On top of a drone's mast sits a satellite antenna with a built-in compass. We need the small piece between the two.

The mast is a plain upright tube, 8 mm outside; take its axis as datum. The antenna weighs 30 g, is 53 mm across, and has a flat self-adhesive underside 26 mm in diameter. Its 4 mm lead drops straight down beside the mast, with its centre 14 mm from the axis, and needs that path free.

The antenna must point the same way after service, so it has to be possible to turn it, fix it and take it off again. Nothing near the compass may be magnetic. Expect vibration from the rotors, spray, rinsing and the odd knock from a hand. One per craft makes 200 a year.

All of it is round about one axis, so it is turned from 6061-T6 bar, which doesn't disturb a compass.

A flange 22 mm across and 2 mm thick gives the adhesive 380 mm², plenty for 30 g. It ends 1 mm short of the antenna's lead.

Below it a 14 mm boss holds the mast in a blind socket, 8.1 mm in bore and 9 mm deep. The 3 mm left above the socket is the stop that sets the height.

One M3 set screw from the side, 5 mm up from the lower end, fixes direction and height together and lets the seat come off. The boss wall is just under 3 mm there, which gives the screw about six turns of thread. The screw must be A2 stainless, because the usual black steel one is magnetic and would sit right under the compass. Cold forming can leave even A2 slightly magnetic, so hold each screw to a magnet first and use none that sticks. Medium thread locker keeps it from shaking loose and still lets a key undo it. The lower edge has a 1.5 mm chamfer.

CAD program (CadQuery, mm):

```python
"""Antenna seat."""

import cadquery as cq

LEAD_IN = 0.5
MAST_D = 8
SEAT_D, SEAT_T, SEAT_BOSS_D, SEAT_H, SEAT_SOCKET = 22, 2, 14, 12, 9


seat = (
    cq.Workplane("XY")
    .circle(SEAT_BOSS_D / 2)
    .extrude(SEAT_H)
    .faces("<Z")
    .edges()
    .chamfer(1.5)
)
flange = cq.Workplane("XY").workplane(offset=SEAT_H - SEAT_T).circle(SEAT_D / 2).extrude(SEAT_T)
socket = cq.Workplane("XY").circle(MAST_D / 2 + 0.05).extrude(SEAT_SOCKET)
# M3 set screw
screw = (
    cq.Workplane("XZ", origin=(0, 0, SEAT_SOCKET / 2 + LEAD_IN))
    .circle(1.5)
    .extrude(-SEAT_BOSS_D)
)

result = seat.union(flange).cut(socket).cut(screw)
```
